A floor-standing machine cabinet rests on four hollow corner legs. This part closes the bottom of one leg and ties it to the floor.

Datum: the cabinet's vertical axis at floor level, x and y along its sides.
- Two leg walls have their inner faces at x = 196 and y = 196, joined by a bend of 3 mm inside radius.
- The third wall runs diagonally; its inner face is the line x + y = 482.2.
- The part joins all three walls and stands on the floor.
- It takes one M12 floor anchor, set from above through a window in the diagonal wall that starts 6 mm over the floor.
- Load: 700 N down, or 250 N up at the anchor.
- Wet floors, food-plant cleaning agents.
- 200 a year.

The leg is a triangle, so the part is a flat triangular plate that touches all three walls and can be welded to them. Laser-cut 316 suits the wet floor and needs no tooling.

The square corner is cut off by 4 mm along each side, which clears the 3 mm bend radius of the leg.

The 14 mm anchor hole is at x = y = 226. That is 30 mm from the two square walls and 21 mm from the diagonal one, so a 24 mm washer lies flat with room for a socket.

The plate is 6 mm thick, level with the window's lower edge. Taking the uplift on a strip 30 mm wide and 30 mm long, 250 × 30 / (30 × 6² / 6) = 42 MPa. A 3 mm plate would see 167 MPa. Because the plate lies on the floor, the anchor's own tension only presses it down.

The model, in CadQuery:

```python
"""Sole."""

from math import sqrt
import cadquery as cq

CABINET = 584
CORNER = 99
SHEET = 2
HALF, FLAT = CABINET / 2, CABINET / 2 - CORNER
SOLE_T = 6
ANCHOR_AT = 226
ANCHOR_D = 14
POST_T = 3

near, far = FLAT + POST_T, HALF - SHEET * sqrt(2) - POST_T
inner = near + POST_T + 1

result = (
    cq.Workplane("XY")
    .polyline([(near, inner), (inner, near), (far, near), (near, far)])
    .close()
    .moveTo(ANCHOR_AT, ANCHOR_AT)
    .circle(ANCHOR_D / 2)  # M12 floor anchor
    .extrude(SOLE_T)
)
```
